We need the top cover for the hub of a crop-spraying drone, 300 a year, to shed pesticide mist and rinsing water in full sun and rotor wash. Heights count from the arms' axis: the belly cover's twelve-sided rim ends at 30 mm and measures 351 mm across the arm faces and 315 mm between the front and rear panels, which are set back 18 mm between the arms, and four M3 posts at (±132, ±50) mm from the centre end at 37 mm. Under it lie electronics up to 37 mm high and, centred 107 mm behind the middle, a satellite antenna about 60 mm across whose top is at 54 mm and which must see the sky; the cover comes off for service.

The antenna rules out metal, and sun and rain point to ASA. One large thin shell at 300 a year suits vacuum forming over a single mould, with the screw holes drilled afterwards.

The wall is 1.7 mm. A low shoulder rests on the posts, its outside at 38.7 mm, and a crown rises only where height is needed, to 72 mm. That leaves 16 mm above the antenna. The step between them also stiffens the shell against rotor wash.

The sides lean 12 degrees at the shoulder and 14 degrees at the crown, and the upper edges are rounded to 5 mm, so the sheet releases and doesn't thin sharply at those edges. The crown's foot is an inside corner; if it were sharp, the sheet would bridge or thin there and could later crack. So it is rounded too, to 5 mm outside and 6.7 mm inside, which keeps the wall even. The lower edge laps 2.5 mm outside the belly cover's rim with 0.6 mm of play, so water runs past the seam without needing a gasket. The screw holes lie in the flat shoulder, where water can stand, so a rubber sealing washer, 3.2 x 8 x 1.2 mm, goes under each screw's head.

The model, in CadQuery:

```python
"""Canopy."""

import math
import cadquery as cq

CLEARANCE = {3: 3.4, 4: 4.5}  # screw holes, ISO 273 medium
PLATE_T = 2
CLAMP_HALF = 20
PLATE_OUT = CLAMP_HALF + PLATE_T  # outer faces of the hub plates
HUB_APOTHEM, HUB_PANEL, HUB_CORNER = 174, 156, 10  # faces at the arms; recessed front and rear panels
SHELL_DRAFT, SHELL_WALL, SHELL_EDGE = 3, 1.7, 5
POST_LENGTH = 15
SEAM_Z = 30
SEAM_LAP, SEAM_PLAY = 2.5, 0.6  # the canopy laps over the tub's rim and sheds spray
CANOPY_POSTS = [(i * 132, j * 50) for i in (-1, 1) for j in (-1, 1)]
SHOULDER_Z, SHOULDER_DRAFT, CROWN_Z, CROWN_DRAFT = PLATE_OUT + POST_LENGTH + SHELL_WALL, 12, 72, 14
CROWN, CROWN_CORNER, CROWN_FOOT = [(52, 147), (106, 118), (118, 0)], 24, 4  # a quarter of the crown's outline at its foot


def ring_of(radius, count=4, start=45):
    turns = [math.radians(start + 360 * k / count) for k in range(count)]
    return [(radius * math.cos(t), radius * math.sin(t)) for t in turns]


def hub_plan(inset, corner, hollow):
    """Twelve sides, with the front and rear ones set back between the arms."""
    apothem, panel, side = HUB_APOTHEM - inset, HUB_PANEL - inset, HUB_APOTHEM * math.tan(math.radians(15)) - inset
    sin, cos = math.sin(math.radians(60)), math.cos(math.radians(60))
    quarter = ring_of(apothem / math.cos(math.radians(15)), 12, 15)[:2] + [(apothem * cos - side * sin, apothem * sin + side * cos), ((panel * cos - side) / sin, panel)]
    half = [(x, -y) for x, y in quarter[::-1]] + quarter
    outline = half + [(-x, -y) for x, y in half]
    reach = (quarter[2][0] + quarter[3][0]) / 2  # only the hollow corners lie nearer the middle
    hollows = cq.selectors.BoxSelector((-reach, -2 * apothem, -1), (reach, 2 * apothem, 1))
    return (
        cq.Sketch()
        .polygon(outline + outline[:1])
        .vertices(hollows)
        .fillet(hollow)
        .reset()
        .vertices(-hollows)
        .fillet(corner)
        .reset()
    )


def drafted(plan, start, end, draft, edge):
    """A body from one height up to another that narrows as it goes, with its far edge rounded."""
    return (
        cq.Workplane("XY", origin=(0, 0, start))
        .placeSketch(plan)
        .extrude(end - start, taper=draft)
        .faces(">Z")
        .edges()
        .fillet(edge)
    )


def rim_plan(inset):
    return hub_plan(inset - SEAM_Z * math.tan(math.radians(SHELL_DRAFT)), HUB_CORNER - inset, HUB_CORNER / 2 + inset)


def crown_plan(inset):
    half = [(x, -y) for x, y in CROWN[:-1]] + CROWN[::-1]
    outline = (
        cq.Workplane("XY")
        .polyline(half + [(-x, -y) for x, y in half])
        .close()
        .offset2D(-CROWN_CORNER)
        .offset2D(CROWN_CORNER - inset)  # in and back out, which rounds the corners
    )
    return cq.Sketch().face(outline.val())


def canopy_body(inset):
    flare = SHELL_WALL + SEAM_PLAY + SEAM_LAP * math.tan(math.radians(SHOULDER_DRAFT))
    rim = drafted(rim_plan(inset - flare), SEAM_Z - SEAM_LAP, SHOULDER_Z - inset, SHOULDER_DRAFT, SHELL_EDGE - inset)
    crown = drafted(crown_plan(inset), SEAM_Z + CROWN_FOOT, CROWN_Z - inset, CROWN_DRAFT, SHELL_EDGE - inset)
    body = rim.union(crown)
    shoulder = body.faces("|Z").faces(">Z[1]").val()
    return body.newObject(shoulder.innerWires()[0].Edges()).fillet(SHELL_EDGE + inset)  # the crown's foot, where the sheet would bridge a sharp corner


screw_holes = (
    cq.Workplane("XY", origin=(0, 0, SHOULDER_Z))
    .pushPoints(CANOPY_POSTS)
    .circle(CLEARANCE[3] / 2)
    .extrude(3, both=True)
)

canopy = canopy_body(0).cut(canopy_body(SHELL_WALL)).cut(screw_holes)

result = canopy
```
